- Turns a robot finger about its upright stem, and clamps the stem's bearings.
- Datum: lower inner ring's face, z = 0, down positive; x toward the finger's pad, y to the left of x seen from above.
- Stem: 35 mm, ends at z = 0.9; up to 1.24 if the rings and spacer are narrow. M3 threads at (±12, 3.5), 3 mm dowel at (−12.5, −4.5).
- Passing through: a 16 mm motor at (0, −8), cables in a 5 mm sleeve at (0, 14), a 9 mm hole at (0, 5.8).
- Mate: 32-tooth idler, module 0.5, 28 mm away, teeth from z = 4.15 to 7.75.
- Fixed plate to z = 3, with a 41 mm opening; cover from z = 8.2. For the stop pin the opening is cut out to radius 23.8, and the cut-out's ends stop the pin 3° past either end of the finger's 90° range.
- Two identical gears, linked through two idlers, must mesh with their fingers at mirrored angles.
- One takes a 2 × 8 mm stop pin: radial, z = 2.7, 30° from x toward y, tip at radius 22.3.
- 1.36 N m, greased. 120 a year.

A centre distance of 28 mm with a 32-tooth mate gives 80 teeth. At 1.36 N m the tooth force is 1.36 / 0.020 = 68 N, or about 90 MPa at the root over the idler's 3.6 mm. I choose 42CrMo4 for wear rather than strength. The blank and its register are turned in one chucking, and the blank is centred on the register for hobbing, so the teeth run true to the stem.

A 37.6 mm boss rises through the plate and presses on the inner ring. Its 35.03 mm register is 1.3 mm deep, so the gear stays off the stem's end even at 1.24 mm and always clamps the bearings. The M3 heads are sunk 3.25 mm and stay off the cover.

All stem holes are turned by 1.125°, a quarter of a tooth pitch. That lets one part mesh on both fingers in mirrored positions. The dowel hole is 3.03 mm, an easy slip fit. Every gear has the 2.02 mm stop-pin hole; only one gets the pin, which slips in and is glued.

CAD program (build123d, mm):

```python
"""Knuckle gear. Here z points up, and the lower inner ring's face is at z = -48. A tooth lies on x; the direction to the finger's pad is at -1.125 degrees."""

from math import acos, cos, pi, radians, sin, tan
from build123d import *

GAP = 0.2  # lead-in chamfer of the register
SLIP = 0.03  # added to the diameters of the register and the dowel's hole
PRESS = 0.02  # added to the diameter of the stop pin's hole, since the pin is glued
POINT = 118  # of a drill
CLEAR = {1.6: 1.8, 2: 2.2, 2.5: 2.7, 3: 3.4, 4: 4.5, 6: 6.6}
COUNTERBORE = {1.6: 3.2, 2: 4.1, 2.5: 5, 3: 6, 4: 7.6, 6: 10.6}
MOTOR_Y = -8
PIVOT_BEARING = (35, 44, 5)
STEM_SHOULDER = 37.6
STEM_END = -48.9
STEM_SCREWS = [(-12, 3.5), (12, 3.5)]
STEM_DOWEL = (-12.5, -4.5)
STEM_DOWEL_D = 3
STEM_CABLE, STEM_CABLE_D, STEM_CORE, STEM_CORE_D = (0, 14), 5, (0, 5.8), 9
MODULE = 0.5
KNUCKLE_TEETH = 80
BACKLASH = 0.05
GEAR_FACE = 4
GEAR_PHASE = 90 / KNUCKLE_TEETH  # a quarter of a pitch, so that equal gears mesh in mirrored poses
PLATE_TOP = -48
PLATE_UNDER = -51
DOWEL_SLIP_HOLE = STEM_DOWEL_D + SLIP  # the gear slips over the stem's dowel
REGISTER_FLOOR = STEM_END - 0.4  # the gear clamps the bearings, and stays off the stem's end, even if each ring is 0.12 narrow and the spacer 0.1 short
FLANGED_BUSH_T = 0.75  # flange thickness of the idlers' bushes, which lies under the fixed plate
GEAR_TOP = PLATE_UNDER - FLANGED_BUSH_T
GEAR_UNDER = GEAR_TOP - GEAR_FACE
GEAR_WINDOW = 17
STOP_PIN, STOP_Z, STOP_REACH, STOP_ANGLE = (2, 8), -50.7, 22.3, 30  # diameter and length, height, radius of the tip, and angle from the pad's side; only one of the two gears gets the pin
X = Vector(1, 0, 0)
Z = Vector(0, 0, 1)


def on_level(z, spots=((0, 0),)):
    return [(x, y, z) for x, y in spots]


def sink(points, out, steps, mode=Mode.SUBTRACT):
    """A round feature of (diameter, depth) corners at each point of a face that looks toward out."""
    corners = [(0, steps[0][1]), *steps] + ([(0, steps[-1][1])] if steps[-1][0] else [])
    tool = Solid.revolve(Face(Wire.make_polygon([(d / 2, 0, -depth) for d, depth in corners])), 360, Axis.Z)
    add([tool.moved(Location(Plane(p, z_dir=out))) for p in points], mode=mode)


def drill_point(d):
    return d / 2 / tan(radians(POINT / 2))


def bored(points, out, d, depth, lead=0.0):
    """A hole with a flat floor, or one that runs through."""
    sink(points, out, [(d + 2 * lead, 0), (d, lead), (d, depth)] if lead else [(d, 0), (d, depth)])


def drilled(points, out, d, depth):
    sink(points, out, [(d, 0), (d, depth), (0, depth + drill_point(d))])


def counterbored(points, out, m, head, depth):
    sink(points, out, [(COUNTERBORE[m], 0), (COUNTERBORE[m], head), (CLEAR[m], head), (CLEAR[m], depth)])


def spur_teeth(teeth):
    """An involute gear's outline, with a tooth on X."""
    pitch_r, angle = MODULE * teeth / 2, radians(20)
    base, root, tip = pitch_r * cos(angle), pitch_r - 1.25 * MODULE, pitch_r + MODULE
    half = lambda r: (pi * MODULE / 2 - BACKLASH) / (2 * pitch_r) + tan(angle) - angle - (tan(a := acos(min(base / r, 1))) - a)
    at = lambda r, a: (r * cos(a), r * sin(a))
    flank = [root, pitch_r - 0.15 * MODULE, tip]
    tooth = [
        Edge.make_three_point_arc(*[at(r, -half(r)) for r in flank]), Edge.make_line(at(tip, -half(tip)), at(tip, half(tip))),
        Edge.make_three_point_arc(*[at(r, half(r)) for r in flank[::-1]]), Edge.make_line(at(root, half(root)), at(root, 2 * pi / teeth - half(root)))]
    return Face(Wire([edge.rotate(Axis.Z, 360 * k / teeth) for k in range(teeth) for edge in tooth]))


def in_gear(spots):
    """Places in the stem's end, as they lie in the knuckle gear."""
    return [tuple(Vector(spot).rotate(Axis.Z, -GEAR_PHASE))[:2] for spot in spots]


STOP_WAY = X.rotate(Axis.Z, STOP_ANGLE - GEAR_PHASE)
STOP_HOLE = (STOP_PIN[0] + PRESS, STEM_SHOULDER / 2 - STOP_REACH + STOP_PIN[1] + 1)  # diameter and depth

with BuildPart() as gear:
    extrude(Plane.XY.offset(GEAR_UNDER) * spur_teeth(KNUCKLE_TEETH), amount=GEAR_FACE)
    sink(on_level(PLATE_TOP), Z, [(STEM_SHOULDER, 0), (STEM_SHOULDER, PLATE_TOP - GEAR_TOP)], Mode.ADD)
    bored(on_level(PLATE_TOP), Z, PIVOT_BEARING[0] + SLIP, PLATE_TOP - REGISTER_FLOOR, GAP)
    through = PLATE_TOP - GEAR_UNDER
    for spot, d in (((0, MOTOR_Y), GEAR_WINDOW), (STEM_CORE, STEM_CORE_D), (STEM_CABLE, STEM_CABLE_D), (STEM_DOWEL, DOWEL_SLIP_HOLE)):
        bored(on_level(GEAR_UNDER, in_gear([spot])), -Z, d, through)
    counterbored(on_level(GEAR_UNDER, in_gear(STEM_SCREWS)), -Z, 3, 3.25, through)
    drilled([STOP_WAY * STEM_SHOULDER / 2 + Z * STOP_Z], STOP_WAY, *STOP_HOLE)

result = gear.part
```
